Close the gear case of a robot vacuum's left wheel arm, and let the arm swing and be sprung from this piece. Origin: the pivot axis at the case's rim; x to the rear, toward the wheel; y up; z out of the case.

- Case rim: radius 14.5 at x 0, growing to 17.8 from x 18 to 54; wall 1.8. Bosses 4.4 mm across, for 2.2 mm screws, at (-12, 0) and (45, ±15.3).
- Fixed 2 mm pins at x 18 and 36 end at z 1.2. A turning 5.15 mm stub at x 54 ends at z 2.4. A 29.7 mm gear at x 36 reaches z -0.6.
- Pivot hole: 8.4 mm, in a wall from z 4.3 to 6.3.
- Spring: 8.6 N along +x, always on, at y 29, z 0.3.
- Upper stop: about 10 N down on the top edge, x 42 to 52.
- After a 27.5° drop, a flat stop meets the arm 4 mm behind the pivot's radial line, 24 to 26 mm out. A switch lever's tip at z -4.1 must then be pushed to 12.6 mm behind the pivot, 24 to 27 above it.

Greased inside, dusty outside. 50,000 a year.

The spring never lets go, so creep decides the material: PBT with 30% glass, injection moulded.

The plate is 1.8 mm thick and follows the case. A lip 1 mm deep laps inside the rim to hold the grease, and is left out round the 29.7 mm gear, which would touch it.

An 8 mm wide lug rises from the pivot end and carries the spring's eye. It is 3 mm thick, but only 1.8 mm where it leaves the plate. There, 8.6 N × 14.5 mm over 19 mm³ gives about 6.5 MPa. Its straight rear edge, 4 mm from the centre line, lands flat on the drop stop. A 5 mm wide flange on its inner side presses the switch.

The pivot is an 8 mm stub, cored to 4.4 mm so that it doesn't sink, with an 11 mm shoulder that sets the side play. Small bosses give the pins 2.1 mm holes and the turning stub a 5.25 mm bore.

The part in CadQuery (millimetres):

```python
"""Left arm lid. The case's rim, z 0 in the brief, lies at z = CASE_H (15.2) here. CASE_X and WELL are measured from the robot's centre."""

import math
import cadquery as cq

THIN = 2
DRAFT = 0.6
SMALL = (4.8, 1.8, 2.5)
PIN_D = 2
WHEEL_M, WHEEL_TEETH = 0.6, (12, 48)  # three such stages: 64 to 1
WHEEL_STEP = WHEEL_M * sum(WHEEL_TEETH) / 2
ARM = 3 * WHEEL_STEP
CASE_X = 129.5
CASE_H = 15.2
LID_T = 1.8
CASE_R = 17.8
NOSE_R = 14.5
STUB_D = 8
CASE_SCREWS = [(-12, 0), (2.5 * WHEEL_STEP, 15.3), (2.5 * WHEEL_STEP, -15.3)]
LUG_W, LUG_T, LUG_EYE = 8, 3, 29
FLAG_FACE, FLAG_R, FLAG_W = -0.6, 28.5, 5  # the lug's flange, which presses the drop switch; it stands ahead of the eye, clear of the spring's hook
WELL = (108, 151, -72, 35)  # outside of a wheel well


def rods(spots, d, z0, z1):
    return cq.Workplane("XY", origin=(0, 0, z0)).pushPoints(spots).circle(d / 2).extrude(z1 - z0)


def lug(y0, y1, z0, z1):
    return (
        cq.Workplane("XY", origin=(0, y0, z0))
        .box(LUG_W, y1 - y0, z1 - z0, centered=(True, False, False))
        .edges("|Z")
        .fillet(1)
    )


ORIGIN = [(0, 0)]
ARM_PINS = [(WHEEL_STEP, 0), (2 * WHEEL_STEP, 0)]
ARM_LEVELS = ((2.6, 5.6), (11.1, 14.6), (6.1, 10.1))  # where the three stages run
END_PLAY = 0.15


def case_plan(inset=0):
    """The case's outline at its rim: a small nose that widens to a long round-ended body."""
    nose, r = NOSE_R - inset, CASE_R - inset
    c = (nose - r) / WHEEL_STEP
    s = math.sqrt(1 - c**2)
    return (
        cq.Workplane("XY", origin=(0, 0, CASE_H))
        .moveTo(nose * c, nose * s)
        .threePointArc((-nose, 0), (nose * c, -nose * s))
        .lineTo(WHEEL_STEP + r * c, -r * s)
        .tangentArcPoint((WHEEL_STEP, -r), relative=False)
        .lineTo(ARM, -r)
        .threePointArc((ARM + r, 0), (ARM, r))
        .lineTo(WHEEL_STEP, r)
        .tangentArcPoint((WHEEL_STEP + r * c, r * s), relative=False)
        .close()
    )


top = CASE_H + LID_T

# the lip that laps into the case
lip = (
    case_plan(LID_T + 0.15).extrude(-1)
    .cut(case_plan(LID_T + 1.15).extrude(-1))
    .cut(rods(CASE_SCREWS, 5.2, CASE_H - 1, CASE_H))
    .cut(
        cq.Workplane("XY", origin=(2 * WHEEL_STEP + 1.5, 0, CASE_H))
        .slot2D(15 + 2 * 17, 2 * 17)
        .extrude(-1)
    )
)

flag = (
    cq.Workplane("XY", origin=(FLAG_FACE - 1.2, (NOSE_R + 2.5 + FLAG_R) / 2, top - LUG_T))
    .workplane(invert=True)
    .rect(2.4, FLAG_R - NOSE_R - 2.5)
    .extrude(FLAG_W, taper=DRAFT)
)

stub_depth = WELL[1] - CASE_X - 1.5 - CASE_H
stub_hole = cq.Workplane(
    obj=cq.Solid.makeCone(
        2.2,
        2.2 - stub_depth * math.tan(math.radians(DRAFT)),
        stub_depth,
        pnt=cq.Vector(0, 0, CASE_H),
    )
)

lid = (
    case_plan().extrude(LID_T)
    .union(lip)
    .union(lug(NOSE_R - 1, LUG_EYE + 3.4, CASE_H, top))
    .union(lug(NOSE_R + 1.5, LUG_EYE + 3.4, top - LUG_T, top))
    .union(flag)
    .cut(rods([(0.8, LUG_EYE)], 2.4, top - LUG_T, top))  # the spring's eye
    .union(rods(ORIGIN, 11, top, WELL[1] - THIN - CASE_X - 0.2))
    .union(rods(ORIGIN, STUB_D, top, WELL[1] - CASE_X + 0.5))
    .cut(stub_hole)
    .union(rods(ARM_PINS, 4.6, ARM_LEVELS[1][1] + END_PLAY, top + 0.8))
    .cut(rods(ARM_PINS, PIN_D + 0.1, CASE_H - 1, top - 0.4))
    .union(rods([(ARM, 0)], 8.6, CASE_H - 0.3, top + 1))
    .cut(rods([(ARM, 0)], 5.25, CASE_H - 1.5, top + 1))
    .cut(rods(CASE_SCREWS, SMALL[2], CASE_H, top))
)

result = lid
```
